Please design the panel that closes the opening in the left rear flank of our round robot vacuum. A 38 kHz infrared receiver sits behind its middle, on a board 12 mm wide and 1.6 mm thick that lies at z 26 and reaches from radius 132.5 to 152.5 mm, and must see the dock and the remote control through it.

Radii are from the robot's upright axis, z from the floor.
- Opening: 64 mm wide at the top and 64.5 mm at the bottom, z 21 to 46. The shell bounds it above and at the sides, the chassis rim below.
- Shell: outside radius 157.5 to 157.7, inside about 155.2 to 155.4.
- Chassis rim: inside radius 155.4, from the floor plate at z 17 up to z 21, with a 1 mm fillet at its foot.
- Ribs behind end at radius 152.9: two on the chassis up to z 23, one on the shell from z 46.5 upward.

The panel is dropped in from above before the shell goes on. It sees knocks and carrying hands. 150,000 a year.

The receiver decides the material: polycarbonate in a black that passes infrared, injection moulded. It also stands up to knocks.

The face is 63.8 x 24.8 mm at its largest, 0.1 mm short of the opening above and below and 0.1 mm (top) to 0.36 mm (bottom) at each side, and curved to radius 157.55, so it lies within 0.2 mm of the shell's skin.

No fastener is needed, because shell and chassis can trap the panel. A flange 1.8 mm thick runs round behind the face, between radii 153.1 and 154.9. It reaches 2.2 to 2.5 mm past the opening at each side, 2.9 to 3 mm above it and 3.7 to 3.8 mm below the rim's edge. The ribs stand 0.2 mm behind it, so it cannot fall inward either.

The flange's lower outer edge, if left square, would clear the fillet at the foot of the chassis rim by only 0.09 mm, less than the mouldings vary, so the panel could ride up on it. That edge has a chamfer of about 0.5 mm, which leaves 0.2 mm.

Face and flange together would be 4.45 mm thick. A hollow of 60 x 21 mm in the back leaves 2.15 mm in front of the receiver, which passes more light and avoids sink marks on the visible side.

Without draft, the edges of face and flange and the sides of the hollow would drag in the mould. They have 1 degree, face and flange narrowing outward and the hollow widening toward the back. At the skin that widens the gap round the face by 0.05 mm at the sides and, because the panel is curved but leaves the mould straight, by up to 0.1 mm above and below.

The model, in CadQuery:

```python
"""Left rear panel."""

import cadquery as cq

DRAFT = 1
BODY_R = 158
FLOOR_TOP = 17
RIM_Z = 21
INSERT_W = 64
INSERT_TOP = 46


def oblong(x0, x1, y0, y1, r=0):
    sketch = cq.Sketch().polygon([(x0, y0), (x1, y0), (x1, y1), (x0, y1), (x0, y0)])
    if r:
        sketch = sketch.vertices().fillet(r)
    return sketch


def drafted(sketch, z0, z1, draft=DRAFT):
    """The sketch extruded from z0 to z1, narrower at z1 by its draft (wider, if that is negative)."""
    return cq.Workplane("XY", origin=(0, 0, z0)).placeSketch(sketch).extrude(z1 - z0, taper=draft)


def barrel(r):
    """The body's cylinder in the panel's frame: z outward, y up."""
    return cq.Workplane("XZ").circle(r).extrude(-90)


def panel_blank():
    panel = drafted(
        oblong(-INSERT_W / 2 + 0.1, INSERT_W / 2 - 0.1, RIM_Z + 0.1, INSERT_TOP - 0.1), 151.5, 160
    )  # full size where its ends meet the flange
    panel = panel.intersect(barrel(BODY_R - 0.45))
    flange = drafted(oblong(-INSERT_W / 2 - 2.5, INSERT_W / 2 + 2.5, FLOOR_TOP + 0.2, INSERT_TOP + 3), 149, 160)
    # chamfers the lower outer edge by about 0.5, clear of the fillet in the chassis rim
    cone = (
        cq.Workplane("XY")
        .polyline([(0, FLOOR_TOP), (154.15, FLOOR_TOP), (154.15 + 90 - FLOOR_TOP, 90), (0, 90)])
        .close()
        .revolve(360, (0, 0), (0, 1))
    )
    flange = flange.intersect(barrel(154.9)).intersect(cone)
    pocket = drafted(oblong(-INSERT_W / 2 + 2, INSERT_W / 2 - 2, RIM_Z + 2, INSERT_TOP - 2, 1), 149, 160)
    return panel.union(flange).cut(barrel(153.1)).cut(pocket.intersect(barrel(155.4)))


result = panel_blank()
```
